Behind the piston of a small air cylinder, the bore has to be closed and the piston set stopped. All depths are measured from the barrel's rear face.

- The seat is 14 mm across and ends on a shoulder 5.4 mm deep. The opening beyond it is 13.2 mm.
- A retaining ring holds the cover; its inner face is 2.1 mm deep. Leave 0.15 mm of play so that it always springs in.
- An O-ring 12 × 1 mm seals the seat.
- A 10 mm hexagon nut on the piston set lands at 5.7 mm deep. Its centre has a 4.2 mm opening, so only the metal around that can bear.
- On the next stroke, air must get between nut and cover.
- Loads are 1.5 MPa of air and repeated knocks of 1,400 N.
- Quantity: 5,000 a year.

No rod passes through, so nothing here needs a bearing metal. Aluminium 6061-T6 is light and strong enough, and anodising protects it.

The cover is a plain disc, 13.97 mm across and 3.15 mm thick, which fills the space from shoulder to ring less the 0.15 mm of play. An O-ring groove 1.3 mm wide runs round its middle. The floor at 12.4 mm squeezes the cord by 20%.

The nut lands 0.3 mm beyond the shoulder, so a pad of that height stands on the inner face. At 7 mm across it is narrower than the hexagon, and air can reach most of the nut and piston from the start. Around the nut's opening it still offers about 22 mm², which puts the knock at some 62 MPa.

Pad, flange and groove are turned in one chucking, and the back is faced in a second. A 0.2 mm chamfer leads the disc into its seat.

The model, in OpenSCAD:

```openscad
// Rear cover. Blind cover with the rear stop, whose face is at z = 0.

$fn = 96;

EDGE_BREAK = 0.1;
SEAT_D = 14;
SEAT_DEPTH = 5.4;
LIP = 1.2;
RING_T = 0.9;
END_PLAY = 0.15;  // between a cover on its shoulder and its ring, so that the ring always springs in
FLANGE_D = SEAT_D - 0.03;
FLANGE_CHAMFER = 0.2;
GLAND_DEPTH = 0.8;  // O-ring grooves: squeezed 20%, filled 75%
GLAND_W = 1.3;
PAD_D = 7;  // the rear stop, which leaves the air a way behind the piston
PAD_H = 0.3;
FLANGE_AT = LIP + RING_T + END_PLAY;
FLANGE_L = SEAT_DEPTH - FLANGE_AT;
COVER_GLAND_D = SEAT_D - 2 * GLAND_DEPTH;

// A cylinder that hangs from z = 0, with chamfered rims.
module hanging(d, h, top = 0, bottom = 0) {
    rotate_extrude()
        polygon([
            [0, -h],
            [d / 2 - bottom, -h],
            [d / 2, -h + bottom],
            [d / 2, -top],
            [d / 2 - top, 0],
            [0, 0]
        ]);
}

// A ring groove, centred on z = 0.
module gland(outer, inner, width) {
    rotate_extrude()
        translate([inner / 2, -width / 2])
            square([(outer - inner) / 2, width]);
}

module cover() {
    // The pad is a profile of its own down to the flange's face, and runs on into the flange.
    rotate_extrude()
        polygon([
            [0, -PAD_H - FLANGE_L / 2],
            [PAD_D / 2, -PAD_H - FLANGE_L / 2],
            [PAD_D / 2, -EDGE_BREAK],
            [PAD_D / 2 - EDGE_BREAK, 0],
            [0, 0]
        ]);
    difference() {
        translate([0, 0, -PAD_H])
            hanging(FLANGE_D, FLANGE_L, top = FLANGE_CHAMFER, bottom = EDGE_BREAK);
        translate([0, 0, -PAD_H - FLANGE_L / 2])
            gland(SEAT_D, COVER_GLAND_D, GLAND_W);
    }
}

cover();
```
